A child switches a toy aircraft on and off with this piece, pushing it sideways through the belly with about 2 N; 100,000 are needed a year. Heights count up from the belly's outer face and plan positions from the centre of its slot, which is 5.1 mm long and 2.6 mm wide; inside, a flat seat 9.1 mm long lies at 1.5, with guide walls 2.6 mm apart up to 4.1. A circuit board, lowered in afterwards, has its underside at 5.8, its top at 6.6 and its front edge 0.7 mm behind the slot's centre, and carries a switch whose knob, 1.3 mm wide, sits at 4.7 to 5.5, reaches forward to the slot's centre and travels 1.5 mm with a detent. The knob may be anywhere in its travel when the board goes in, and an upward push must not load the switch.

The piece is a thumb, a plate and a fork in one profile. Injection-moulded ABS keeps the small fork stiff, and drawing the mould across the profile forms it without slides.

- **Thumb:** 3.6 mm long in the 5.1 mm slot, which gives 1.5 mm of travel with the slot's ends as stops. It stands 2 mm proud and has two grooves for grip.
- **Plate:** 7.2 mm long, so it covers the slot at both ends of travel.
- **Fork:** 0.2 mm of play on each side of the knob. The slider stops with the knob 0.2 mm short of its end, and the detent finishes the stroke. The horns flare upward by 1.5 mm a side, so they catch the knob wherever it stands as the board comes down.
- **Shoulders:** they run 0.1 mm under the board, so an upward push goes into the board and not the switch.

The body is 2.4 mm thick, which leaves 0.1 mm on each side between the guide walls.

The part in OpenSCAD (millimetres):

```openscad
// Power slider. A ribbed thumb piece in the belly's slot, with a fork round the switch's knob.
//
// The belly's outer face lies at z = KEEL_Z (19.8), not at 0; x and y count from the slot's centre.
// BOARD_FRONT and SLIDER_Y are places along the aircraft, of which only the difference is used.

$fn = 96;

KEEL_Z = 19.8;
PLAY = 0.15;
BOARD_Z = 25.6;
BOARD_T = 0.8;
BOARD_FRONT = -26.3;
BOARD_TOP = BOARD_Z + BOARD_T;
SWITCH_H = 1.4;
KNOB_W = 1.3;
SWITCH_TRAVEL = 1.5;
SLIDER_Y = -27;
SLIDER_T = 2.4;
SLIDER_Z = 21.3;
SLIDER_PLAY = 0.1;
THUMB_L = 3.6;
THUMB_OUT = 2;
FORK_PLAY = 0.2;
eps = 0.01;

// The fork's horns stand before the board and catch the knob anywhere in its travel; its shoulders run under the board and keep the thumb's push off the switch.
// The slot stops the slider while the knob is FORK_PLAY short of its end; the switch's detent does the rest.
thumb = THUMB_L / 2;
plate = THUMB_L / 2 + SWITCH_TRAVEL + 0.3;
fork = KNOB_W / 2 + FORK_PLAY;
tip_z = KEEL_Z - THUMB_OUT;
horn_z = BOARD_TOP + 0.4;
mouth = fork + SWITCH_TRAVEL;
nose = BOARD_FRONT - PLAY - SLIDER_Y;
shoulder = BOARD_Z - SLIDER_PLAY;

module half_profile() {
    difference() {
        polygon([
            [0, tip_z], [thumb, tip_z], [thumb, SLIDER_Z], [plate, SLIDER_Z],
            [plate, SLIDER_Z + 0.9], [thumb, SLIDER_Z + 0.9], [thumb, BOARD_Z - 2.4],
            [mouth + 0.6, BOARD_Z - 0.6], [mouth + 0.6, horn_z], [mouth, horn_z],
            [fork, BOARD_Z - 0.3], [fork, BOARD_Z - SWITCH_H], [0, BOARD_Z - SWITCH_H]
        ]);
        translate([THUMB_L / 5, tip_z])
            circle(r = 0.4);
    }
}

// room for the board's nose, with a lead-in
module board_room() {
    rotate([90, 0, 90])
        linear_extrude(height = 2 * plate, center = true)
            polygon([
                [nose, shoulder], [SLIDER_T, shoulder], [SLIDER_T, horn_z + eps],
                [nose - 0.3, horn_z + eps], [nose - 0.3, horn_z], [nose, horn_z - 0.5]
            ]);
}

difference() {
    rotate([90, 0, 0])
        linear_extrude(height = SLIDER_T, center = true)
            union() {
                half_profile();
                mirror([1, 0]) half_profile();
            }
    board_room();
}
```
